- Two a tool, 100,000 a year: the hand's hold on each tubular handle of a bolt cutter.
- Datum: the tube's rear end, on its axis. The tube is 16 mm outside and straight for 121 mm.
- The hand needs at least 80 mm of length, and presses with up to 350 N.
- With the tool closed, the two tube axes are 75 mm apart at the rear end and 63 mm apart 87 mm further forward.
- At least 25 mm must stay free between the two grips, and the tool may be 110 mm wide over them.
- The tool hangs in the shop from a 5 mm hook.
- Wet or oily hands; damp storage.

A soft sleeve that holds by its own stretch needs no glue, so I mould it in TPE with a 15.2 mm bore, 5% under the tube. It is 99 mm long. A 2 mm end wall covers the tube's cut edge and sets how far the sleeve goes on.

The body swells and narrows gently between 19 and 21.6 mm, and twelve rounded grooves, 0.6 mm deep, help a wet hand.

For the hook there is a tab 3 mm thick with a 6.5 mm hole. It reaches 23 mm from the axis. Turned outward, two tabs would make the tool about 120 mm wide, so they face inward, near the rear end where the tubes are furthest apart. There they still leave 28 mm between them. The mould parts through the middle of the tab, so tab and grooves come free without slides, and the core draws out of the open end.

The fingers set the length. They close round the inner side, where the tab begins 82 mm from the open end, and the hand needs 80 mm. A sleeve of 89 mm, with the tab at the same place on the tube, would leave them only 72 mm: 8 mm too little. The 97 mm of tube inside is still straight.

The model, in OpenSCAD:

```openscad
/* Grip. The origin is on the axis at the open end, 97 mm ahead of the tube's rear end; +y runs to the rear, and the tab points to -x, toward the other grip. */

$fn = 96;
eps = 0.01;

GRIP_L = 99; // leaves the fingers 82 mm ahead of the tab
GRIP_END = 2;
GRIP_BORE = 15.2; // stretched over the tube
GRIP_SWELL = [[9.5, 0], [10.7, 34], [10.2, 62], [10.8, GRIP_L]]; // radius, length
GRIP_EDGE_R = 1.2;
GROOVES = 12;
GROOVE_FROM = 8.8;
GROOVE_PITCH = 7.7;
GROOVE_R = 2.5;
GROOVE_DEPTH = 0.6;
TAB_X = 15.5;
TAB_Y = 90.5;
TAB_R = 7.5;
TAB_T = 3;
TAB_HOLE = 6.5;
TAB_EDGE_R = 1;
TAB = [[-TAB_X, TAB_Y, TAB_R], [-12.5, 80.2, -3], [-7, 79, 2], [-7, 96, 2]]; // blends into the grip

// The points around a row of arcs and their common tangents, counter-clockwise.
// A negative radius makes a hollow arc; inset moves the whole outline inward.
function outline(arcs, inset = 0, steps = 32) =
    let (
        n = len(arcs),
        angles = [
            for (i = [0 : n - 1])
                let (d = arcs[(i + 1) % n] - arcs[i])
                atan2(d[1], d[0]) - acos(-d[2] / norm([d[0], d[1]]))
        ]
    )
    [
        for (i = [0 : n - 1])
            let (
                c = arcs[i],
                r = c[2] - inset,
                start = angles[(i + n - 1) % n],
                turn = angles[i] - start,
                sweep = c[2] > 0 ? (turn + 720) % 360 : (turn - 720) % 360
            )
            for (j = [0 : steps])
                let (a = start + sweep * j / steps)
                [c[0] + r * cos(a), c[1] + r * sin(a)]
    ];

// Radius of the grip at y: the cubic through the points of GRIP_SWELL.
function swell(y, i = 0, j = 3) =
    let (p = GRIP_SWELL[i], q = GRIP_SWELL[j])
    i == j ? p[0]
    : ((y - p[1]) * swell(y, i + 1, j) - (y - q[1]) * swell(y, i, j - 1)) / (q[1] - p[1]);

// Length along the swell, y
along = [
    for (y = 0, s = 0; y <= GRIP_L; s = s + norm([1, swell(y + 1) - swell(y)]), y = y + 1)
        [s, y]
];
swell_l = along[GRIP_L][0];

// The swell with its grooves, running past both ends and the axis
module grooved() {
    margin = 6;
    offset(r = GROOVE_R) offset(delta = -GROOVE_R)
        difference() {
            polygon(concat(
                [[-margin, GRIP_L + margin], [-margin, -margin]],
                [for (y = [-margin : 3 : GRIP_L + margin]) [swell(y), y]]
            ));
            for (k = [0 : GROOVES - 1]) {
                place = (GROOVE_FROM + k * GROOVE_PITCH) / GRIP_L;
                y = lookup(place * swell_l, along);
                translate([swell(y) + GROOVE_R - GROOVE_DEPTH, y])
                    circle(r = GROOVE_R);
            }
        }
}

// Half section of the grip, with its bore
module wall() {
    difference() {
        intersection() {
            square([20, GRIP_L]);
            offset(r = GRIP_EDGE_R) offset(delta = -GRIP_EDGE_R)
                intersection() {
                    grooved();
                    translate([-5, 0]) square([25, GRIP_L]);
                }
        }
        translate([-eps, -eps])
            square([GRIP_BORE / 2 + eps, GRIP_L - GRIP_END + eps]);
    }
}

module grip() {
    rotate([-90, 0, 0])
        rotate_extrude($fn = 96)
            wall($fn = 32);
}

module tab_body() {
    flat = TAB_T / 2 - TAB_EDGE_R;
    // inset, height
    levels = concat(
        [for (a = [-90 : 15 : 0]) [TAB_EDGE_R * (1 - cos(a)), TAB_EDGE_R * sin(a) - flat]],
        [for (a = [0 : 15 : 90]) [TAB_EDGE_R * (1 - cos(a)), TAB_EDGE_R * sin(a) + flat]]
    );
    n = len(outline(TAB));
    m = len(levels);
    polyhedron(
        points = [for (l = levels) for (p = outline(TAB, l[0])) [p[0], p[1], l[1]]],
        faces = concat(
            [[for (i = [0 : n - 1]) i]],
            [[for (i = [0 : n - 1]) m * n - 1 - i]],
            [
                for (k = [0 : m - 2]) for (i = [0 : n - 1])
                    let (j = (i + 1) % n)
                    [k * n + i, (k + 1) * n + i, (k + 1) * n + j]
            ],
            [
                for (k = [0 : m - 2]) for (i = [0 : n - 1])
                    let (j = (i + 1) % n)
                    [k * n + i, (k + 1) * n + j, k * n + j]
            ]
        )
    );
}

// The hole with its rounded rims
module tab_hole() {
    rim = TAB_HOLE / 2 + TAB_EDGE_R;
    rotate_extrude()
        difference() {
            translate([0, -TAB_T / 2 - eps]) square([rim, TAB_T + 2 * eps]);
            hull()
                for (s = [-1, 1])
                    translate([rim, s * (TAB_T / 2 - TAB_EDGE_R)]) circle(r = TAB_EDGE_R);
        }
}

module tab() {
    difference() {
        tab_body();
        translate([-TAB_X, TAB_Y, 0]) tab_hole();
        // the root ends inside the wall of the grip, clear of the bore
        rotate([-90, 0, 0]) cylinder(d = GRIP_BORE + 2, h = GRIP_L);
    }
}

union() {
    grip();
    tab();
}
```
